- The plate holds two motors of a toy truck side by side and closes the left gear train from inside.
- Datum: rear wheel axis; x forward, z up, y outwards from the truck's middle.
- Left motor: axis (8.1, 15.5), front face at y = 13.5, with a 6 mm boss 1.6 long. The right motor points the other way at (−8.1, 15.5); its tail ends at y = 11.5, with a 10 mm boss 2 long. Both cans are 15 mm over flats that face fore and aft.
- 3 mm axles at (0, 0) and (46, −1.5), with heads bearing at y = 13.5 and 15.9.
- 2 mm gear shafts, starting at y = 13.8, at (−1.7, 17.4) and (−5.7, 8.2). Their gears begin at y = 15.4 and 18.1.
- The idler begins at y = 20.7 and the axle gears at 20.9.
- Ahead of x = 18, another gearbox needs the space inside y = 19, save 8 mm round the middle axle and the head of the plate's screw.
- The gear case lies outside the plate, and its front rim stands at y = 20.6. One 2.3 mm tapping screw at (44.6, 10.1) goes into it from inside; its head may reach in to y = 17.3. An 8.2 mm screw boss of the case passes the plate at (−12.6, −4.8).
- Loads: under 3 mN m from each motor; about 3.5 N across the middle axle from the truck's weight.
- 60,000 a year.

No flat plate fits: the motors want it at y = 13.6, and the other gearbox pushes it out beyond 19. So it steps at x = 18, from a 1.6 mm rear part to a 1.4 mm front part at 19.2 to 20.6. It is moulded in ABS and drawn along the axles, and the step's riser leans so that the mould can shut on it.

A 6.1 mm hole centres one motor's nose, and a ring with a 10.2 mm bore takes the other's tail. A 1.1 mm rib stands between the two flats and stops both cans from turning.

The axle holes are 3.25 mm. Bosses lengthen them to 4.2 mm at the rear and 4.6 at the middle, since a thin plate alone would let the axles tilt. The rear boss ends at y = 17.8, because the second gear's teeth sweep over it. The gear shafts end in blind holes, so they cannot creep towards the motors.

The part in CadQuery (millimetres):

```python
"""Left motor plate."""

import math
import cadquery as cq

DRAFT = 0.6  # degrees
SLOPE = math.tan(math.radians(DRAFT))
CLEAR = 2.6
BOSS = 5
AXLE_FREE = 3.2
SHAFT = 2
TYRE_D = 39
RIDE = 1.5  # by which the middle axle stands lower than the rear one
DRIVE = (47, TYRE_D / 2)
MIDDLE = (93, TYRE_D / 2 - RIDE)
PINION, DRIVE_TEETH, DRIVE_MODULE = 10, 30, 0.5  # three stages of 3 : 1 to the rear wheel
DRIVE_CENTRES = DRIVE_MODULE * (PINION + DRIVE_TEETH) / 2
DRIVE_MOTOR, SECOND_ANGLE = (8.1, 15.5), 125  # the left motor lies ahead of the axle, the right one behind it
DRIVE_CASE = [(55.7, -9.8), (55.7, 8.2, 9.6), (43.4, 8.2), (43.4, 29.5, 20), (-17.6, 29.5, 2.4), (-17.6, -9.8)]
DRIVE_SCREW = (-12.6, -4.8)
PLATE_SCREW = (44.6, 10.1)
PLATE_Y = (13.6, 15.2)
COVER_Y = (19.2, 20.6)
PLATE_STEP = 18
GEAR_Y = (15.4, 18.1, 20.9)
AXLE_HEADS = (13.5, 15.9)  # y under the heads of the rear and middle axles


def polar(at, radius, angle):
    """The point at that radius and angle from another."""
    return (at[0] + radius * math.cos(math.radians(angle)), at[1] + radius * math.sin(math.radians(angle)))


def bearing(a, b):
    """The direction from a to b, in degrees."""
    return math.degrees(math.atan2(b[1] - a[1], b[0] - a[0]))


def meet(a, ra, b, rb):
    """The point ra from a and rb from b, left of the line from a to b."""
    d = math.dist(a, b)
    return polar(a, ra, bearing(a, b) + math.degrees(math.acos((ra * ra + d * d - rb * rb) / (2 * ra * d))))


def sketch(y):
    """A workplane in (x, z) at that y; it extrudes toward -y."""
    return cq.Workplane("XZ", origin=(0, y, 0))


def rod(at, d, start, end, taper=DRAFT):
    """A boss, or the pin that cores a hole, from one y to another."""
    return sketch(start).center(*at).circle(d / 2).extrude(start - end, taper=taper)


def block(x0, x1, z0, z1, start, end):
    """A box that narrows from one y to another by the draft."""
    return sketch(start).center((x0 + x1) / 2, (z0 + z1) / 2).rect(x1 - x0, z1 - z0).extrude(start - end, taper=DRAFT)


def panel(x0, x1, z0, z1, radius, start, end, taper=DRAFT):
    """A block with its corner at (x1, z1) rounded."""
    return (
        sketch(start)
        .moveTo(x0, z0)
        .lineTo(x1, z0)
        .lineTo(x1, z1 - radius)
        .tangentArcPoint((x1 + math.copysign(radius, x0 - x1), z1), relative=False)
        .lineTo(x0, z1)
        .close()
        .extrude(start - end, taper=taper)
    )


def bore(at, d, mouth, end, reach=0.3, lead=0.3, slope=0.0):
    """A cored hole with a lead-in chamfer at its mouth; the core pin stands out of the mouth by reach."""
    sense, depth, r = math.copysign(1, end - mouth), abs(end - mouth), d / 2
    profile = [(0, -reach), (r + lead, -reach), (r + lead, 0), (r, lead), (r - slope * depth, depth), (0, depth)]
    return (
        cq.Workplane("XY", origin=(at[0], mouth, at[1]))
        .polyline([(u, sense * v) for u, v in profile])
        .close()
        .revolve(360, (0, 0), (0, 1))
    )


(inner, outer), (back, rim), step = PLATE_Y, COVER_Y, PLATE_STEP
rear, middle = (0, 0), (MIDDLE[0] - DRIVE[0], MIDDLE[1] - DRIVE[1])
nose, tail = DRIVE_MOTOR, (-DRIVE_MOTOR[0], DRIVE_MOTOR[1])
second = polar(rear, DRIVE_CENTRES, SECOND_ANGLE)
first = meet(second, DRIVE_CENTRES, nose, DRIVE_CENTRES)
low, high = -9.6, 27.9

# the plate, and the sloping step up to the cover
plate = panel(step - 0.2, -16.05, low, high, 2.5, inner, outer)
riser = (
    cq.Workplane("XY", origin=(0, 0, low))
    .polyline([(step - 1.6, inner), (step - 0.1, inner), (step + 0.3, rim), (step - 1.2, rim)])
    .close()
    .extrude(high - low)
    .intersect(block(0, 40, low, high, inner, rim))
)

# the cover fits inside the case outline
inset = 0.25
floor = DRIVE_CASE[0][1] + inset
(end_x, end_z, end_r), (top_x, top_z, top_r) = DRIVE_CASE[1], DRIVE_CASE[3]
cover = panel(step, top_x - inset, floor, top_z - inset, top_r - inset, back, rim).union(
    panel(step + 12, end_x - inset, floor, end_z - inset, end_r - inset, back, rim)
)

body = (
    plate.union(riser)
    .union(cover)
    .union(rod(PLATE_SCREW, BOSS + 0.2, back, rim))
    .union(rod(rear, 6, outer - 0.2, GEAR_Y[1] - 0.3))
    .union(rod(middle, 6, back + 0.2, AXLE_HEADS[1] + 0.1))
    .union(rod(second, 4, outer - 0.2, GEAR_Y[1] - 0.1))
    .union(rod(tail, 12.6, inner + 0.2, inner - 1.8))
)

# the gear shafts are shut in between two blind holes
for at in (first, second):
    body = body.union(rod(at, 3.8, inner + 0.2, inner - 1))

# this rib keeps both motors from turning
body = body.union(block(-0.56, 0.56, DRIVE_MOTOR[1] - 6, DRIVE_MOTOR[1] + 6, inner + 0.2, inner - 4.5))

# motor seats
body = body.cut(bore(tail, 10.2, inner - 1.8, inner)).cut(bore(nose, 6.1, inner, 16))

# axle and gear shaft holes
for at, y in zip((rear, middle), AXLE_HEADS):
    body = body.cut(bore(at, AXLE_FREE + 0.05, y + 0.1, rim + 1, slope=SLOPE))
body = body.cut(bore(first, SHAFT + 0.05, outer, inner + 0.1, lead=0.2))
body = body.cut(bore(second, SHAFT + 0.1, GEAR_Y[1] - 0.1, inner + 0.1, lead=0.15, slope=SLOPE))

# plate screw, and room for the drive screw at the corner
body = body.cut(rod(PLATE_SCREW, CLEAR, back - 1, rim + 1, taper=0))
body = body.cut(panel(-20, DRIVE_SCREW[0] + 4.2, -12, DRIVE_SCREW[1] + 4.2, 4.1, inner - 1, outer + 1, taper=0))

result = body
```
